On the right flank of a laboratory cabinet there is a service opening into a bay with mains wiring. Please design what closes it.

Datum: the opening's centre, seen from the right, x to the rear. The opening is 260 wide and 130 high with 8 mm corners. The panel round it is thin sheet; there is metal to screw into behind it only at x ±146, heights 87 and -101. It is earthed, and has pilot holes for 4.2 mm tapping screws at the upper places and M4 threads at the lower ones. The panel ends at x 172 and at height -121.

A bought pocket pull goes into the part at (27, 11). Its flange is 98 × 64, its body 87.6 × 53.6, and it snaps in behind a thin sheet.

Only someone with a tool may get it off, and no finger may pass its edges. It gets knocked by trolleys and wiped with ethanol. 600 a year.

A flat plate is enough, since the panel behind it supports the edges. It is laser-cut from 1.21 mm steel, brushed round at its cut edges to 0.3 mm and powder coated, with no bend at all; the pull snaps behind a sheet of this gauge. The powder is masked off under the four screw heads, so that the screws earth the plate; otherwise a loose mains wire could make it live.

The outline follows from the screw places. They lie 292 apart across and 188 in height, so the plate is 320 × 210 with 3 mm corners. That puts each hole 14 mm from the side edges and 10 to 12 from the top and bottom ones. It overlaps the opening by at least 30 all round, so no finger gets past, and stays inside the panel's edges.

Four 4.5 mm holes take screws, which makes a tool necessary. The pull's cut-out is 88 × 54, 10 less than its flange each way, so the flange hides the cut edge.

The model, in build123d:

```python
"""Service cover, in the cabinet's coordinates: x to the cabinet's right, y to the rear, z up from the floor.

The opening's centre, the brief's datum, is at (348, 548, 175) on the panel's outer face; the brief's x is y here.
"""

from build123d import *

def facing(way, *points):
    """Places whose z axis points along way."""
    return [Location(Plane(point, z_dir=way)) for point in points]


RIGHT = (1, 0, 0)
HALF = 348
SKIN = 1.21
CLEAR = 4.5
COVER_Y, COVER_Z = (388, 708), (62, 272)
PULL = (98, 64)
COVER_PULL = (575, 186)
COVER_TOP, COVER_LOW = [facing(RIGHT, *[(HALF + SKIN, y, z) for y in (402, 694)]) for z in (262, 74)]


def holes(places, d, reach=10):
    """In the piece that is being built: a round hole at each place."""
    with Locations(*places):
        Cylinder(d / 2, 2 * reach, mode=Mode.SUBTRACT)


with BuildPart() as cover:
    with BuildSketch(Plane.YZ.offset(HALF)):
        with Locations((sum(COVER_Y) / 2, sum(COVER_Z) / 2)):
            RectangleRounded(COVER_Y[1] - COVER_Y[0], COVER_Z[1] - COVER_Z[0], 3)
        with Locations(COVER_PULL):
            RectangleRounded(PULL[0] - 10, PULL[1] - 10, 3, mode=Mode.SUBTRACT)
    extrude(amount=SKIN)
    holes(COVER_TOP + COVER_LOW, CLEAR)

result = cover.part
```
